- Drives one of a toy's two crankshafts at 60 rpm. Two are used in each toy, so 200,000 a year.
- Torque: 18 mN m, with 40 when the drive's clutch slips.
- Datum: end face of a boss in the gear case, z = 0, on the crank's axis.
- Crankshaft: drawn steel hexagon, 3.0 across flats, passing right through. The gear must not turn or creep on it.
- Driving pinion: nylon, 10 teeth, module 0.5, 20°, shift +0.3, axis 12.5 away, teeth from z = 4.6 to 8.8, next to a flange of radius 5.2 from z = 3.1 to 4.6. Ratio 4:1. It drives both gears, from opposite sides.
- Another wheel of radius 9.3 turns on the pinion's axis, between z = 0.1 and 3.1.
- A cam is pressed on the shaft from z = 7.9 on.
- During assembly a 1.5 mm pin, parallel to the shaft, sets the gear's angle. It stands 6.9 from the axis, square to the line of centres.

At 40 mN m the teeth carry 40/10 = 4 N, light enough for moulded acetal, which also suits the nylon pinion.

The gear has 40 teeth, 2.3 wide, from z = 5.1 to 7.4. That leaves 0.5 before the cam, room for the mark that the sprue leaves on the hub.

A hub reaches back to z = 0.3, so the case's boss stops the gear 0.2 short of the pinion's flange while the shaft is still loose. At 5.2 across it passes the neighbouring wheel by about 0.5. It also gives the hexagon 7.1 of length to grip. The hole is 2.94 across flats, a press fit of 0.06, with a chamfer at its mouth.

A 1.6 hole at radius 6.9 takes the timing pin. It lies on the centre line of a tooth, and both gears mesh with the same pinion at the same angle. One face is cored 1.0 deep between diameters 6 and 16, which evens the wall and keeps the gear flat.

CAD program (FreeCAD, mm):

```python
"""Crank gear. The end face of the case's boss, z = 0 in the brief, lies at z = 11.5 here."""

import math
import FreeCAD as App
import Part
from FreeCAD import Vector

LEAST_DRAFT = 0.55
LEAD = 0.3  # chamfer at the bore's mouth
MODULE, SHIFT, BACKLASH = 0.5, 0.3, 0.1
CRANK_TEETH = 40
HEX_AF = 3
HEX_PRESS = 2.94
CASE_END = 22
STAGE_3 = (16.6, 18.9)
CRANK_RECESS = (6, 16, 1)  # hub, rim, depth
CRANK_HUB_D = 5.2
CRANK_HUB_X = 11.8
TIMING_R, TIMING_D = 6.9, 1.6  # a 1.5 mm pin through case, gear and cover holds each crank in phase while its cams are pressed on


def hexagon(flats):
    points = [polar(flats / math.sqrt(3), 30 + 60 * k) for k in range(6)]
    return Part.Face(Part.makePolygon(points + points[:1]))


def polar(r, angle):
    return Vector(r * math.cos(math.radians(angle)), r * math.sin(math.radians(angle)), 0)


def rise(face, z0, z1):
    """An outline drawn from z0 to z1."""
    return face.translated(Vector(0, 0, z0)).extrude(Vector(0, 0, z1 - z0))


def stud(u, v, d, z0, z1, draft=0):
    """A round boss or hole, d across at z0; it widens toward z1 by the draft."""
    base, way, length = Vector(u, v, z0), Vector(0, 0, z1 - z0), abs(z1 - z0)
    if draft:
        return Part.makeCone(d / 2, d / 2 + length * math.tan(math.radians(draft)), length, base, way)
    return Part.makeCylinder(d / 2, length, base, way)


def lead_in(u, v, d, z, way, size=LEAD):
    """The chamfer at the mouth of a bore that runs from z up (1) or down (-1)."""
    cone = stud(u, v, d + 2 * size, z, z + way * (size + 0.1), -45)
    return cone.rotated(Vector(u, v, z), Vector(0, 0, 1), 15)  # keeps the seam off the hexagon's corners and mid-flats


def gear_outline(teeth, shift):
    """Involute teeth of 20 degrees; the first one points along x."""
    pitch, pressure = MODULE * teeth / 2, math.radians(20)
    base, tip, root = pitch * math.cos(pressure), pitch + MODULE * (0.95 + shift), pitch + MODULE * (shift - 1.25)
    involute = lambda angle: math.tan(angle) - angle
    at_pitch = (MODULE * (math.pi / 2 + 2 * shift * math.tan(pressure)) - BACKLASH / 2) / (2 * pitch)
    half = lambda r: math.degrees(at_pitch + involute(pressure) - involute(math.acos(min(base / r, 1))))
    radii, edges = [max(root, base), (max(root, base) + tip) / 2, tip], []
    for k in range(teeth):
        a, b = 360 * k / teeth, 360 * (k + 1) / teeth
        up, down = [polar(r, a - half(r)) for r in radii], [polar(r, a + half(r)) for r in radii[::-1]]
        floor = [down[-1], *([polar(root, a + half(root)), polar(root, b - half(root))] if root < base else []), polar(radii[0], b - half(radii[0]))]
        edges += [Part.Arc(*up).toShape(), Part.makeLine(up[-1], down[0]), Part.Arc(*down).toShape()]
        edges += [Part.makeLine(p, q) for p, q in zip(floor, floor[1:])]
    return Part.Face(Part.Wire(edges))


hub, rim, depth = CRANK_RECESS
gear = rise(gear_outline(CRANK_TEETH, -SHIFT), *STAGE_3)
gear = gear.fuse(stud(0, 0, CRANK_HUB_D, CRANK_HUB_X, STAGE_3[0], LEAST_DRAFT))
gear = gear.cut(stud(0, 0, rim, STAGE_3[1] - depth, STAGE_3[1]).cut(stud(0, 0, hub, 0, CASE_END)))  # cored to an even web
for tool in (rise(hexagon(HEX_PRESS), 0, CASE_END), lead_in(0, 0, HEX_AF, CRANK_HUB_X, 1), stud(TIMING_R, 0, TIMING_D, 0, CASE_END)):
    gear = gear.cut(tool)

result = gear.removeSplitter()
Part.show(result)
```
